- The user ties a cord of up to 1.5 mm to this eye, so that a dropped hand orthosis stays with them.
- Datum: outer face of the foot on the plastic housing, midway between its two holes.
- Holes: 1.6 mm diameter, 3.4 mm apart, parallel, 9 mm deep.
- Load: the product weighs 110 g. Allow ten times that for a jerk, 11 N straight out.
- It sits near the wrist: sweat, and no sharp ends towards skin or sleeve.
- Needed: 100 a year.

Two parallel holes and a cord loop suggest a hairpin, which is one bend in one piece of wire. The wire is 1.5 mm stainless 304, which stands sweat and leaves 0.05 mm all round in the holes for adhesive.

The legs fill the full 9 mm. Their bonded surface is 2 × π × 1.5 × 9 = 85 mm², so an 11 N jerk shears the bond with 0.13 MPa. Both cut ends finish inside the housing, and only the smooth loop is outside.

The bend's centre line has a radius of 1.7 mm, set by the spacing of the holes. That leaves 1.9 mm between the legs for a 1.5 mm cord. The loop stands 7 mm out of the foot and leaves an opening 5.4 mm long, enough to thread and knot the cord.

The model, in FreeCAD:

```python
"""Cord eye. The origin lies midway between the legs, 4 mm inside the foot's outer face (x = -4); the loop points to -x."""

import FreeCAD as App
import Part
from FreeCAD import Vector

EYE_WIRE = 1.5
EYE_BEND = 1.7
EYE_FREE = 8.5
EYE_SET = 5

leg = Part.makeCylinder(EYE_WIRE / 2, EYE_FREE + EYE_SET, Vector(-EYE_FREE, 0, EYE_BEND), Vector(1, 0, 0))
other_leg = leg.translated(Vector(0, 0, -2 * EYE_BEND))

circle = Part.Circle(Vector(-EYE_FREE, 0, EYE_BEND), Vector(1, 0, 0), EYE_WIRE / 2)
section = Part.Face(Part.Wire(circle.toShape()))
bend = section.revolve(Vector(-EYE_FREE, 0, 0), Vector(0, -1, 0), 180)

result = leg.multiFuse([bend, other_leg]).removeSplitter()
Part.show(result)
```
